This carrier hangs under the tilt axis of an electron microscope's stage, swings from −5° to 60° and guides the specimen table front to back; 60 are needed a year, for high vacuum and free of magnetism. From the specimen point on that axis, it hangs from a plate 130 to 140 mm in front, whose lower edge is 49 mm down; two 135 mm rails, centred 24 mm in front and 36 mm to each side, stand 64 mm down; a 6 mm drive screw 12 mm left and a 6 mm shaft 14 mm right turn 61 mm down, driven by flexible shafts that swing in front, and a 47 mm gear dips to 61 mm down on the left, 123 to 130 mm in front. The table, its underside 54 mm down, reaches 32 mm ahead of its centre, has a lug of ±7 mm round the screw that reaches 72 mm down, and must stop 74 mm forward and 26 mm back; the screw pushes with up to 300 N, and walls stand 92 mm to each side and 88 mm behind.

The side walls decide the section. With a width of 96 mm and an underside 76 mm down, the lower corners swing at √(48² + 76²) = 90 mm, which clears the walls by 2 mm. I mill the cradle from one 6061-T6 block, so rail seats and shaft bores keep their places to each other.

Screw and shaft run in two 8 mm walls, gun-drilled and reamed in line from the back. The front wall spans 56 mm, and 300 N bends it with 300 × 56 / 4 ÷ 160 mm³ = 26 MPa at the bore. Ahead of it the block is open as a fork 56 mm wide, where the flexible shafts swing.

The cradle also stops the table: the front end of the recess meets its edge at 74 mm forward, and the end of the window meets its lug at 26 mm back. A slot in the left arm leaves 1 mm under the gear. Two M4 screws from below hold the arms to the plate.

The model, in build123d:

```python
"""Tilt cradle. Its cross walls carry the X screw and the Y drive shaft; their flexible shafts swing in the fork at its front."""

from math import dist
from typing import NamedTuple
from build123d import *

UP = (0, 0, 1)
DOWN = (0, 0, -1)
RIGHT = (1, 0, 0)
FRONT = (0, -1, 0)
ORIGIN = (0, 0, 0)
HOME = Location()
ADD, CUT = Mode.ADD, Mode.SUBTRACT
CLEARANCE = {2: 2.4, 2.9: 3.4, 3: 3.4, 4: 4.5, 4.2: 4.8, 5: 5.5, 6: 6.6, 8: 8.4, 10: 11}
CAP_HEAD = {2: 3.8, 3: 5.5, 4: 7, 5: 8.5, 6: 10, 8: 13, 10: 16}
UNDER_TIP = {2: 1.5, 3: 2, 4: 2.5, 5: 3, 6: 3.5, 8: 4, 10: 5}  # a blind tapped hole is so much deeper than its screw
SHAFT_D = 6


class Bolts(NamedTuple):
    """A set of like screws: thread, length, what they clamp, where their heads bear, and how deep these are sunk."""
    m: float
    length: float
    grip: float
    places: list
    sink: float = 0
    kind: str = "ISO4762"


def facing(way, point=ORIGIN):
    """A place whose z axis points that way; its x axis is level."""
    across = Vector(UP).cross(Vector(way))
    return Plane(point, across if across.length > 1e-6 else RIGHT, way).location


def spots(seat, way, points):
    return [seat * facing(way, point) for point in points]


def grid(seat, xs, ys, z=0):
    return [seat * Pos(x, y, z) for x in xs for y in ys]


def about(half, middle=0):
    return (middle - half, middle + half)


BEAM_X, BEAM_Y = -18, 280  # the optical axis
SPECIMEN_Z = 950


def on_beam(z):
    return Pos(BEAM_X, BEAM_Y, z)


SPECIMEN = on_beam(SPECIMEN_Z)
X_RANGE = (-74, 26)
GEAR_W = 7
CRADLE_Y, CRADLE_HALF, CRADLE_FLOOR, CROSS_WALL_Y, FORK_HALF = (-140, 81), 48, -64, (-90, -82), 28
CRADLE_PLATE_T = 10
NUT_LUG = 7
X_TABLE_Z = (-54, -48)
TABLE_HALF = 32
SCREW_X = -12
Y_SHAFT_X = 14
SHAFT_Z = -61
FEED_LENGTH = CRADLE_Y[1] - CROSS_WALL_Y[0]
X_BLOCKS, X_RAILS = (grid(SPECIMEN, about(36), [y], CRADLE_FLOOR) for y in (0, sum(X_RANGE) / 2))
X_SCREW, Y_SHAFT = spots(SPECIMEN, FRONT, [(x, CRADLE_Y[1], SHAFT_Z) for x in (SCREW_X, Y_SHAFT_X)])
X_RAIL_SCREWS = Bolts(3, 10, 2.5, [p for seat in X_RAILS for p in grid(seat, [0], (-60, 0, 60), 2.5)], 3.5)
CRADLE_Z = (CRADLE_FLOOR - 12, X_TABLE_Z[1] - 1)
CRADLE_PLATE_BOLTS = Bolts(4, 35, 22.5, spots(SPECIMEN, DOWN, [(x, CRADLE_Y[0] + CRADLE_PLATE_T / 2, CRADLE_Z[0] + 4.5) for x in about(37)]), 4.5)
SKETCH_PLANE = {"x": Plane.YZ, "y": Plane.XZ, "z": Plane.XY}
STANDING = (Align.CENTER, Align.CENTER, Align.MIN)


def outline(points):
    """A closed sketch through (u, v) or (u, v, corner radius)."""
    corners = [p[:2] for p in points]
    area = sum(a[0] * b[1] - a[1] * b[0] for a, b in zip(corners, corners[1:] + corners[:1]))
    with BuildSketch() as sketch:
        Polygon(*(corners if area > 0 else corners[::-1]), align=None)
        for radius in sorted({p[2] for p in points if len(p) > 2 and p[2]}):
            fillet([v for v in sketch.vertices() if any(p[2:] == (radius,) and dist(p[:2], (v.X, v.Y)) < 1e-4 for p in points)], radius)
    return sketch.sketch


def prism(axis, points, span, mode=ADD, seat=HOME):
    """An outline in the other two axes, extruded over span along the axis."""
    start = -max(span) if axis == "y" else min(span)
    extrude(seat * SKETCH_PLANE[axis].offset(start).location * outline(points), abs(span[1] - span[0]), mode=mode)


def block(x, y, z, mode=ADD, r=0, axis="z", seat=HOME):
    """A block between limits; r rounds its edges along the axis."""
    u, v, span = {"x": (y, z, x), "y": (x, z, y), "z": (x, y, z)}[axis]
    prism(axis, [(u[0], v[0], r), (u[1], v[0], r), (u[1], v[1], r), (u[0], v[1], r)], span, mode, seat)


def boss(d, span, *places, mode=ADD):
    """A cylinder at each place, over span along its z."""
    with Locations(*[place * Pos(0, 0, min(span)) for place in places or [HOME]]):
        Cylinder(d / 2, abs(span[1] - span[0]), align=STANDING, mode=mode)


def bore(d, span, *places):
    boss(d, span, *places, mode=CUT)


def local(seat, places):
    return [seat.inverse() * place for place in places]


def pierce(seat, *sets):
    """Clearance holes and counterbores for these screws, in the piece that sits at seat."""
    for screws in sets:
        bore(CLEARANCE[screws.m], (-screws.grip - 0.1, 0.1), *local(seat, screws.places))
        if screws.sink:
            bore(CAP_HEAD.get(screws.m, 8) + 1, (0, screws.sink), *local(seat, screws.places))


def tap(seat, *sets):
    """Tapped or pilot holes for these screws, in the piece that sits at seat."""
    for screws in sets:
        d, spare = (round(0.8 * screws.m, 1), screws.m / 2) if screws.kind == "TAPPING" else (screws.m, UNDER_TIP[screws.m])
        bore(d, (-screws.length - spare, -screws.grip + 0.1), *local(seat, screws.places))


with BuildPart() as part:
    front, back = CRADLE_Y
    block(about(CRADLE_HALF), CRADLE_Y, CRADLE_Z)
    block(about(CRADLE_HALF), (X_RANGE[0] - TABLE_HALF, back - 8), (CRADLE_FLOOR, CRADLE_Z[1]), CUT)
    block(about(FORK_HALF), (front - 5, CROSS_WALL_Y[0]), CRADLE_Z, CUT, r=3.4)
    block(about(FORK_HALF), (CROSS_WALL_Y[1], back - 8), (SHAFT_Z - 6.5, CRADLE_FLOOR), CUT, r=3.4)
    block(about(FORK_HALF), (CROSS_WALL_Y[1], X_RANGE[1] + NUT_LUG), CRADLE_Z, CUT, r=3.4)  # its end stops the lug of the X table
    block(about(24), CROSS_WALL_Y, (CRADLE_FLOOR, X_TABLE_Z[0] - 1))
    block((-CRADLE_HALF, -FORK_HALF), (front + CRADLE_PLATE_T - 0.5, front + CRADLE_PLATE_T + GEAR_W + 2), (CRADLE_FLOOR + 2, CRADLE_Z[1]), CUT)  # for the transfer gear
    bore(SHAFT_D, (0, FEED_LENGTH), *local(SPECIMEN, [X_SCREW, Y_SHAFT]))
    pierce(SPECIMEN, CRADLE_PLATE_BOLTS)
    tap(SPECIMEN, X_RAIL_SCREWS)

result = part.part
```
